- Purpose: carry one wheel's stub axle in the wall of a sealed crawler hull, as a unit that goes in from outside.
- Datum: hull's flank on the axle line, positive outward.
- Hull: bore 35 H7, 11.5 mm deep, with four M4 threads on a 44 mm circle.
- Bearings: two of 12 × 28 × 8 mm, at −24 to −16 and −5 to +3.
- Shaft seal: 15 × 26 × 7 mm, outside the bearings.
- The wheel's hub flange, 36 mm across, turns from +12 outward.
- A belt pulley's rim, 48 mm inside, turns round the inner end from −20.5; its web begins at −35.5.
- Hard turn: 250 N sideways at the tyre, 75 mm from the axis, with 250 N radial at +17.
- Outside under water, inside dry.
- 240 a year.

A hard turn loads the outer bearing with about (250 × 75 + 250 × 18) / 19 + 250 = 1.5 kN, so both bearings sit in one straight 28 mm bore. It is turned in the same chucking as the 35 mm spigot, which keeps axle and hull bore in line. Aluminium 6061 is enough and turns quickly.

The outer bearing stops against a web 1.3 mm thick; a circlip groove at the inner end holds the stack. The seal has its own 26 mm seat beyond the web, cut from the other side in soft jaws. The body ends at +11.5, half a millimetre from the turning hub.

An O-ring groove in the spigot seals the hull bore. Further in, the outside drops to 34.5 mm, so only the outer part guides, and the pulley rim clears it by 6.7 mm. A 54 mm flange, 4 mm thick, takes the four screws.

The part in build123d (millimetres):

```python
"""Carrier."""

import math
from build123d import *

CLEARANCE = {2.5: 2.9, 3: 3.4, 4: 4.5, 5: 5.5, 6: 6.4}
BORE_CLIPS = {28: (29.4, 1.2), 32: (33.7, 1.2)}  # DIN 472: groove, thickness
CORD_DEPTH = 1.2
CORD_WIDTH = 2.1
SLIDE = 0.03  # taken off a shaft that slides into an H7 bore
LEAD = 0.5  # lead-in chamfer
HULL_Y = 79
SEAT_Y = 67.5
SEAL_LAND_D = 15
CARRIER_D, CARRIER_FLANGE_D, CARRIER_FLANGE_T, CARRIER_CIRCLE = 35, 54, 4, 44
CARRIER_IN, CARRIER_OUT = -27, 11.5  # along the axle, from the hull's side
AXLE_BEARINGS = [-5, -24]  # inner face of each
AXLE_SEAL = (SEAL_LAND_D, 26, 7)
CARRIER_RING_Z = -6
DOWN = (Align.CENTER, Align.CENTER, Align.MAX)


def polar(radius, degrees):
    return radius * math.cos(math.radians(degrees)), radius * math.sin(math.radians(degrees))


def circle_of(diameter, count, start=0, centre=(0, 0)):
    return [(centre[0] + x, centre[1] + y) for x, y in (polar(diameter / 2, start + 360 * k / count) for k in range(count))]


def from_above(points, z):
    return Locations(*[(x, y, z) for x, y in points])


def drilled(d, depth, lead=0):
    """A hole down from each current location, with a lead-in chamfer."""
    Cylinder(d / 2, depth, align=DOWN, mode=Mode.SUBTRACT)
    if lead:
        Cone(d / 2, d / 2 + lead, lead, align=DOWN, mode=Mode.SUBTRACT)


def shaft(start, *steps, way=-1):
    """(diameter, z) along a turned face. A step is its diameter and where it ends, then the chamfers at its start and end."""
    points = []
    for d, end, first, last in ((*step, 0, 0)[:4] for step in steps):
        points += [(d + 2 * way * first, start), (d, start + first)] if first else [(d, start)]
        points += [(d, end - last), (d + 2 * way * last, end)] if last else [(d, end)]
        start = end
    return [p for p, before in zip(points, [None] + points) if p != before]


def bore(start, *steps):
    return shaft(start, *steps, way=1)


def ring_groove(d, middle, land_d):
    """Steps for an O-ring groove of diameter d, and the land before it."""
    return (land_d, middle - CORD_WIDTH / 2), (d, middle + CORD_WIDTH / 2)


def half_section(outside, inside=None):
    inside = inside or [(0, outside[0][1]), (0, outside[-1][1])]
    with BuildSketch(Plane.XZ) as section:
        Polygon(*[(d / 2, z) for d, z in outside + inside[::-1]], align=None)
    return section.sketch


CARRIER_SCREWS = circle_of(CARRIER_CIRCLE, 4, 45)
AXLE_CLIP_Z = AXLE_BEARINGS[1]
CARRIER_OUTSIDE = shaft(CARRIER_IN, (CARRIER_D - 0.5, SEAT_Y - HULL_Y - 1, LEAD), *ring_groove(CARRIER_D - 2 * CORD_DEPTH, CARRIER_RING_Z, CARRIER_D - SLIDE),
                        (CARRIER_D - SLIDE, 0), (CARRIER_FLANGE_D, CARRIER_FLANGE_T, 0, LEAD), (32, CARRIER_OUT, 0, LEAD))
CARRIER_WEB = (23, CARRIER_OUT - AXLE_SEAL[2] - 0.2)  # between bearing and seal: bore, outer face
CARRIER_INSIDE = bore(CARRIER_IN, (28, AXLE_CLIP_Z - 1.3, LEAD), (BORE_CLIPS[28][0], AXLE_CLIP_Z), (28, AXLE_BEARINGS[0] + 8), CARRIER_WEB, (AXLE_SEAL[1], CARRIER_OUT, 0, 0.8))

with BuildPart() as carrier:
    revolve(half_section(CARRIER_OUTSIDE, CARRIER_INSIDE), Axis.Z)
    with from_above(CARRIER_SCREWS, CARRIER_FLANGE_T):
        drilled(CLEARANCE[4], CARRIER_FLANGE_T)

result = carrier.part
```
